Job: turn a spring's snap into the stroke of three switch poles, 1,500 boxes a year.

Datum is the turning axis (forward, up), in mm; x runs across from the middle. The part turns on two 10 mm posts, one at each side, free between x ±72.4 and ±85.5. Other arms sweep beyond ±81. Three contact heads fill the middle to ±60.

A 6 mm rod through the heads must lie 20 forward and move 10 up and down. With contacts closed, the heads push it up with 146 N. The spring acts on a pin with a 6 mm spigot, 45 forward on the left side, with up to 265 N. A fixed 10 mm post on each side, 22 below the axis, must stop the motion both ways.

Left side only: with contacts closed, hold down a cover catch whose 3 mm toe lies 0 to 3 behind the axis, top at 26.4 up. Pulling it must not open the switch. Let it go when open. Behind the axis, 35 is free.

Both ends of the rod must move together although the spring drives only the left, so the crank is a U: two arms joined by a web 28 mm behind the axis, clear of the heads. It is cut from 3 mm S355 and bent twice, with the arms' inner faces at x ±73.

A 10 mm stroke at 20 mm radius needs 14.5° each way. Below the axis each arm has a notch whose flanks are cut to that angle round the 10 mm post. One post thus stops both directions, with a flat flank bearing on it.

The left arm runs on to the spring's pin at 45 mm. It also carries a horn whose lip lies 27 mm above the axis when closed, 0.6 mm over the toe. The toe pulls just behind the axis, so a tug presses the crank toward closed. As the crank turns 29° the lip moves off it.

Post holes are 10.3 mm. Zinc plating follows welding of the spring's pin.

CAD program (CadQuery, mm):

```python
"""Crank, drawn at mid-travel with its turning axis along x through the origin.

Forward is -y, up is +z and the left arm lies at -x. A turn of +14.5 degrees about x closes the contacts.
"""

import cadquery as cq

BOX_W = 180
SHEET = 1.5
THICK = 3
PLAY = 0.3
WALL_X = BOX_W / 2 - SHEET
CRANK_X, SWING, ROD_R, TOGGLE_R, SECTOR_R, CRANK_BACK, HORN_R = 73, 14.5, 20, 45, 22, 28, 27
ROD_D = 6
POST_D = 10
POST_HOLE = POST_D + PLAY
PIVOT_SPIGOT = 6


def block(x, y, r):
    """A block from y = -60, with its two far corners rounded."""
    return (
        cq.Workplane("XY")
        .box(2 * x, y + 60, 90)
        .translate((0, (y - 60) / 2, 0))
        .edges("|Z and >Y")
        .fillet(r)
    )


def patch(x0, y0, x1, y1, r):
    """A rectangle between two corners, drawn out to the wall."""
    return (
        cq.Workplane("YZ")
        .center((x0 + x1) / 2, (y0 + y1) / 2)
        .rect(abs(x1 - x0), abs(y1 - y0))
        .extrude(WALL_X)
        .edges("|X")
        .fillet(r)
    )


def rounds(d, *places):
    return cq.Workplane("YZ").pushPoints(places).circle(d / 2).extrude(WALL_X)


def gape(swing, d, near, far):
    """The wedge that a pin of diameter d sweeps, so many degrees to each side of the y axis."""
    corners = [
        (cq.Location((0, 0, 0), (0, 0, 1), way * swing) * cq.Location((r, way * d / 2, 0))).toTuple()[0][:2]
        for way, r in ((-1, near), (-1, far), (1, far), (1, near))
    ]
    return cq.Workplane("YZ").polyline(corners).close().extrude(WALL_X)


low = -SECTOR_R - 5
right = (
    patch(-ROD_R - 8, -8, 0, 8, 6)
    .union(patch(-10, -11, 2 * CRANK_BACK, 11, 2))
    .union(patch(-20, low, 20, 0, 3))
    # its flanks meet the stop post
    .cut(gape(SWING, POST_D, SECTOR_R - 4.5, 40).rotate((0, 0, 0), (1, 0, 0), -90))
)

toggle = (
    cq.Workplane("YZ")
    .moveTo(-ROD_R, -7)
    .lineTo(-TOGGLE_R, -7)
    .threePointArc((-TOGGLE_R - 7, 0), (-TOGGLE_R, 7))
    .lineTo(-ROD_R, 7)
    .close()
    .extrude(WALL_X)
)
# a horn holds the cover's catch just behind the pivot, so a pull only presses the switch on
horn = (
    cq.Workplane("YZ")
    .polyline([(5, 0), (16, 0), (16, HORN_R + 2), (10, HORN_R + 8), (-8, HORN_R + 8), (-8, HORN_R + 2), (-3, HORN_R), (5, HORN_R)])
    .close()
    .extrude(WALL_X)
    .rotate((0, 0, 0), (1, 0, 0), -SWING)
)
left = (
    right.union(toggle)
    .union(horn)
    .cut(rounds(ROD_D + 0.1, (-ROD_R, 0)))
    .cut(rounds(PIVOT_SPIGOT + 0.1, (-TOGGLE_R, 0)))
    .cut(rounds(POST_HOLE, (0, 0)))
    .mirror("YZ")
)
right = right.cut(rounds(ROD_D + 0.1, (-ROD_R, 0))).cut(rounds(POST_HOLE, (0, 0)))

# the bent strip, cut to the outlines of its arms
strip = block(CRANK_X + THICK, CRANK_BACK + THICK, 2 * THICK).cut(block(CRANK_X, CRANK_BACK, THICK))
result = strip.intersect(left.union(right))
```
